- Presses on the fingers of a car clutch and turns with them, at up to 8,000 rpm and 3 kN.
- Datum: the plane where the fingers touch; distances run rearward.
- Fingers: contact between 41 and 44 mm diameter. They also drag the ring sideways.
- Balls: 13 of 6 mm on 49 mm, centred at 10 mm. The outer raceway has a 3.18 mm radius, 55.025 mm bottom and 52.2 mm shoulders. Radial play: 0.05 mm. Balls are filled in with this ring pushed aside.
- Standing sleeve inside: 36.4 mm. The ring shifts up to 1 mm and must still clear it by 0.2 mm.
- Standing snap ring, 39.4 mm outside, from 18.1 mm on.
- Seal lips, 46.2 mm bore, at 3.3 to 4.9 mm and 15.1 to 16.7 mm. They need a smooth round surface 0.2 mm inside them.
- 300,000 a year; -40 to 120 °C.

The sleeve sets the bore: 36.4 + 2 × 1 + 2 × 0.3 = 39 mm, so 0.3 mm stays free at full shift.

The seals set the outside at 45.8 mm. Between the two, the nose has 1.2 mm radii and a flat from 41.4 to 43.4 mm, inside the fingers' range.

The raceway has a 3.18 mm radius and a 42.975 mm bottom, giving the 0.05 mm play and 2 mm of wall under the balls. Pushed aside, the ring opens 52.2 − 45.8 = 6.4 mm for filling.

At 17.4 mm long, with a 0.3 mm rear chamfer, the ring carries its full diameter past the rear lip's end at 16.7 mm. It stops 0.7 mm short of the snap ring, which covers the axial play and the give under load.

Rolling and finger contact both need hard steel: 100Cr6, forged, turned, hardened, then ground and honed.

The model, in CadQuery:

```python
"""Inner ring."""

import cadquery as cq

BALL_D = 6
PITCH_D = 49
BALL_Z = 10
RACE_R, RACE_DEPTH = 0.53 * BALL_D, 1.4  # the balls bear inside the shoulders at full thrust, also where the load round the ring peaks
RADIAL_PLAY = 0.05  # the outer ring's fit in its steel cover and heat take up 0.02 of it
INNER_BORE, INNER_LENGTH, NOSE_R = 39, 17.4, 1.2
EDGE = 0.3  # chamfer on the inner ring's rear edges
INNER_D = PITCH_D - BALL_D + 2 * RACE_DEPTH
RACE_OFFSET = RACE_R - BALL_D / 2 - RADIAL_PLAY / 4  # from the pitch circle to a raceway's centre

ring = (
    cq.Workplane("XY")
    .circle(INNER_D / 2)
    .circle(INNER_BORE / 2)
    .extrude(INNER_LENGTH)
    .faces("<Z")
    .edges()
    .fillet(NOSE_R)  # meets the diaphragm fingers
    .faces(">Z")
    .edges()
    .chamfer(EDGE)
)

raceway = (
    cq.Workplane("XZ")
    .moveTo(PITCH_D / 2 + RACE_OFFSET, BALL_Z)
    .circle(RACE_R)
    .revolve(360, (0, 0, 0), (0, 1, 0))
)

result = ring.cut(raceway)
```
